- Heats a crucible in vacuum and carries the whole source from two fixed clamps.
- Datum: where the horizontal clamp line crosses the crucible's vertical axis.
- Clamps: each grips the outer 17 mm of a straight, bare, 2 mm round conductor; tips 84 mm apart.
- Insulators: 2.2 mm bore, 13.5 to 23 mm out on both sides. A 60° countersink, 3.4 mm across at the inner end, leaves room for a bend in the conductor. They pass 0.66 N in all to the conductors.
- Crucible: 13.5 mm across, foot at −16 mm. Play and growth can shift it 0.9 mm sideways.
- Housing: 29 mm bore, ceiling at +4 mm. It opens on the clamp line. Its floor can be pocketed to suit, down to −17.9 mm.
- Supply: 6 V and 80 A at most. About 320 W is needed, with the heater at 1,800 °C. Full power is 335 W, with the heater at 1,900 °C at most.
- 1,000 a year.

Tungsten stays strong at 1,900 °C in vacuum. The clamps take 2 mm wire, and one length from tip to tip avoids any hot joint. About 380 mm of it has 66 mΩ at full heat, so 335 W takes 71 A at 4.7 V, inside the supply's limits.

The helix has a 15.5 mm bore, 1 mm off the crucible, which covers the 0.9 mm of shift. Its 5.27 turns at 3.1 mm pitch leave 1.1 mm between turns and reach down past the crucible's foot. The return leg stands 1 mm outside the turns and 1.75 mm off the housing. Both ends leave the helix on a tangent.

Tungsten cracks when bent cold, so the wire is formed hot, with a 2 mm inside radius at the tightest bends.

With its own 23 g, each lead carries 0.44 N. Held only at its tip, 30 mm out, it sees 13 N·mm / 0.785 mm³ = 17 MPa.

CAD program (CadQuery, mm):

```python
"""Coil. One tungsten wire from clamp to clamp (6.6 milliohms cold, 66 hot): lead, side leg, helix, lead."""

from math import acos, cos, degrees, radians, sin
import cadquery as cq

WIRE_D = 2
LEAD_SPAN = 84
LEAD_EDGE = 0.2
COIL_BORE, COIL_PITCH, FULL_TURNS, LEG_GAP, WIRE_BEND_R = 15.5, 3.1, 5, 1, 3
COIL_R = (COIL_BORE + WIRE_D) / 2
LEG_X = COIL_R + WIRE_D + LEG_GAP
RUN_OUT = degrees(acos(COIL_R / LEG_X))  # each end leaves the helix on a tangent, this far round from its lead
COIL_TURNS = FULL_TURNS + (90 - RUN_OUT) / 180
COIL_H = COIL_PITCH * COIL_TURNS


def polar(radius, angle):
    return cq.Vector(radius * cos(radians(angle)), radius * sin(radians(angle)), 0)


helix = cq.Wire.makeHelix(COIL_PITCH, COIL_H, COIL_R).moved(
    cq.Location(cq.Vector(0, 0, -COIL_H), cq.Vector(0, 0, 1), 180 + RUN_OUT)
)
helix_start = polar(COIL_R, 180 + RUN_OUT) + cq.Vector(0, 0, -COIL_H)
helix_end = polar(COIL_R, -RUN_OUT)
left = [(-LEAD_SPAN / 2, 0, 0), (-LEG_X, 0, 0), (-LEG_X, 0, -COIL_H), helix_start]
right = [(LEAD_SPAN / 2, 0, 0), (LEG_X, 0, 0), helix_end]

coil = (
    cq.Workplane(cq.Plane(helix_start, xDir=polar(1, RUN_OUT), normal=polar(1, RUN_OUT - 90)))
    .circle(WIRE_D / 2)
    .sweep(helix, isFrenet=True)
)
for corners in (left, right):
    path = cq.Wire.makePolygon(corners).fillet(WIRE_BEND_R)
    coil = coil.union(cq.Workplane("YZ", origin=corners[0]).circle(WIRE_D / 2).sweep(path))

result = coil.faces("<X or >X").edges().chamfer(LEAD_EDGE)
```
